When a hand rivet gun is put away, something has to hold its sprung handles together. The latch hinges on the lower grip and catches the upper one.
- Hinge: a soft plastic lug, 5 mm thick and 8.6 mm across, with a 1.6 mm hole through it.
- Catch: the upper grip's tail. Measured from the hinge's axis, its underside is 21 mm away and its back 36 mm. It is about 12.5 mm wide there, with the side edges of its back rounded to a radius of about 4.3 mm, and a step behind that place keeps the latch from slipping off.
- The handles push apart with about 5 N at the catch. A slight squeeze must free the latch.
- It swings through 227° and must stay parked when the tool is in use.
- It is fitted by hand, without tools or loose parts.
- Quantity: 100,000 a year.

Five newtons is very little, so a single loop of wire will do, and its own spring can fasten it. I use 1.8 mm spring steel wire. The two ends turn inward and meet in the lug's hole with a 0.4 mm gap. They are sprung apart over the lug and snap in. The wire is 0.2 mm thicker than the hole, so the soft plastic grips it and the loop stays where it is left.

Near the hinge the loop is 6.8 mm wide inside, which leaves 0.9 mm on each side of the lug. Between 10 and 14.5 mm out it cranks wider, to 13.2 mm, and so passes the tail with a few tenths to spare. The crossbar's centre is 37 mm from the hinge, which lays the 1.8 mm wire on the tail's back.

All bends have radii of 2 mm or more at the wire's centre line, so a wire former makes the loop in one run. Plating keeps off rust.

The part in OpenSCAD (millimetres):

```openscad
// Latch.

$fn = 96;

LATCH_WIRE = 1.8;
LATCH_L = 37;
LATCH_NECK = 4.3;
LATCH_HALF = 7.5;
LATCH_CRANK = [10, 14.5];
LATCH_GAP = 0.4;
LATCH_RADII = [2, 3, 3, 6, 6, 3, 3, 2];

function latch_corners() =
    let (near = [
        [0, LATCH_GAP / 2],
        [0, LATCH_NECK],
        [LATCH_CRANK[0], LATCH_NECK],
        [LATCH_CRANK[1], LATCH_HALF],
        [LATCH_L, LATCH_HALF]
    ])
    concat(near, [for (i = [len(near) - 1 : -1 : 0]) [near[i][0], -near[i][1]]]);

function unit(v) = v / norm(v);
function heading(v) = atan2(v[1], v[0]);

// Stations [x, z, heading] along the bend at one corner.
function bend(before, corner, after, radius) =
    let (
        u = unit(corner - before),
        v = unit(after - corner),
        turn = atan2(u[0] * v[1] - u[1] * v[0], u * v),
        side = sign(turn) * radius,
        setback = radius * tan(abs(turn) / 2),
        start = corner - u * setback,
        center = start + side * [-u[1], u[0]],
        steps = ceil($fn * abs(turn) / 360)
    )
    [for (i = [0 : steps])
        let (a = heading(u) + turn * i / steps)
        [center[0] + side * sin(a), center[1] - side * cos(a), a]];

// Centre line of the wire, with its corners rounded.
function latch_path() =
    let (
        c = latch_corners(),
        last = len(c) - 1
    )
    concat(
        [[c[0][0], c[0][1], heading(c[1] - c[0])]],
        [for (i = [1 : last - 1])
            each bend(c[i - 1], c[i], c[i + 1], LATCH_RADII[i - 1])],
        [[c[last][0], c[last][1], heading(c[last] - c[last - 1])]]
    );

// Round wire along a path in the XZ plane.
module wire(path, d) {
    n = $fn;
    r = d / 2;
    last = len(path) - 1;

    points = [
        for (p = path, j = [0 : n - 1])
            let (t = 360 * j / n)
            [
                p[0] - r * cos(t) * sin(p[2]),
                r * sin(t),
                p[1] + r * cos(t) * cos(p[2])
            ]
    ];
    sides = [
        for (k = [0 : last - 1], j = [0 : n - 1])
            let (next = (j + 1) % n)
            [k * n + j, k * n + next, (k + 1) * n + next, (k + 1) * n + j]
    ];
    ends = [
        [for (j = [n - 1 : -1 : 0]) j],
        [for (j = [0 : n - 1]) last * n + j]
    ];

    polyhedron(points = points, faces = concat(sides, ends), convexity = 6);
}

wire(latch_path(), LATCH_WIRE);
```
